A vacuum interrupter has a tubular alumina body, 88 mm outside and 78 mm inside. Your part closes one end of it, gas-tight for decades.

- It joins the metallised end face of the ceramic.
- On the axis it has a 30 mm opening. At one end of the interrupter a copper stem with a 29.9 mm seat is sealed into it. At the other, a bellows of 30 mm inside and 42 mm outside diameter is sealed round it, from within.
- All joints are made together in a vacuum furnace at about 800 °C. Alumina then shrinks by roughly 8 millionths per kelvin.
- Load: air pressure, 0.1 N/mm² on the outside.

Yearly need: 3,600.

The difficulty is cooling after the braze. At a radius of 41 mm, steel, with its 18 millionths per kelvin, shrinks about 41 x 10⁻⁵ x 760 = 0.3 mm more than the ceramic. A flat, stiff lid would crack it, so I make a cup whose thin rim stands on the ceramic's end and can flex.

It is spun from 1.5 mm 304L, 84 mm across and 10 mm high. The rim covers diameters from 81 to 84 mm, within the ceramic's 78 to 88 mm. The corner has an inside radius of 1.5 mm.

The floor is flat, so the bellows can be brazed to it round the 30 mm hole, and the stem's seat fits the plated hole with 0.09 mm to spare for braze. As a plain clamped plate the floor sees 0.75 x 0.1 x 41² / 1.5² = 56 N/mm²; the hole raises that locally. The steel is non-magnetic and gives off little gas once cleaned.

Before brazing, the cup is electroplated all over with nickel, about 0.005 mm thick. At 800 °C the vacuum does not strip the chromium oxide from 304L, so silver-copper braze wets the bare steel poorly and the joints may leak. The plate takes 0.01 mm of the 0.1 mm between the bare hole and the stem's seat. The bellows is of stainless steel too, so I ask its designer for the same plate on the end that joins the cup.

The part in build123d (millimetres):

```python
"""Seal cup."""

from math import acos, atan2, cos, degrees, radians, sin, tan
from build123d import *

def polar(centre, radius, angle):
    return (centre[0] + radius * cos(radians(angle)), centre[1] + radius * sin(radians(angle)))


def heading(a, b):
    return degrees(atan2(b[1] - a[1], b[0] - a[0]))


SIDES = (-1, 1)
LID_D, LID_H, LID_T, LID_HOLE = 84, 10, 1.5, 30  # before plating with 0.005 of nickel all over


def outline(points):
    """A face through corners (u, v) or (u, v, radius)."""
    runs = []
    for before, corner, after in zip([points[-1], *points], points, [*points[1:], points[0]]):
        here = Vector(corner[:2])
        if len(corner) == 2:
            runs.append([here])
            continue
        a, b = ((Vector(p[:2]) - here).normalized() for p in (before, after))
        half, radius = acos(a.dot(b)) / 2, corner[2]
        runs.append([here + a * (radius / tan(half)), here + (a + b).normalized() * (radius / sin(half) - radius), here + b * (radius / tan(half))])
    edges = []
    for run, following in zip(runs, [*runs[1:], runs[0]]):
        if len(run) == 3:
            edges.append(Edge.make_three_point_arc(*run))
        if (following[0] - run[-1]).length > 1e-6:
            edges.append(Edge.make_line(run[-1], following[0]))
    face = Face(Wire(edges))
    return face if face.normal_at().Z > 0 else -face


def folded(path, thickness, radius=None):
    """The section of a sheet bent along a centre line; the inside radius is one thickness unless it is given."""
    radius = radius or thickness
    ways = [heading(a, b) for a, b in zip(path, path[1:])]
    skins = {side: [] for side in SIDES}
    for point, before, after in zip(path, [ways[0], *ways], [*ways, ways[-1]]):
        bend = (after - before + 180) % 360 - 180
        for side, skin in skins.items():
            corner = polar(point, side * thickness / 2 / cos(radians(bend / 2)), before + bend / 2 + 90)
            skin.append((*corner, radius if bend * side > 0 else radius + thickness) if abs(bend) > 1e-6 else corner)
    return outline(skins[-1] + skins[1][::-1])


d = LID_D
height = LID_H
thickness = LID_T
hole = LID_HOLE

with BuildPart() as cup:
    revolve(Plane.XZ * folded([(hole / 2, thickness / 2), ((d - thickness) / 2, thickness / 2), ((d - thickness) / 2, height)], thickness))

result = cup.part
```
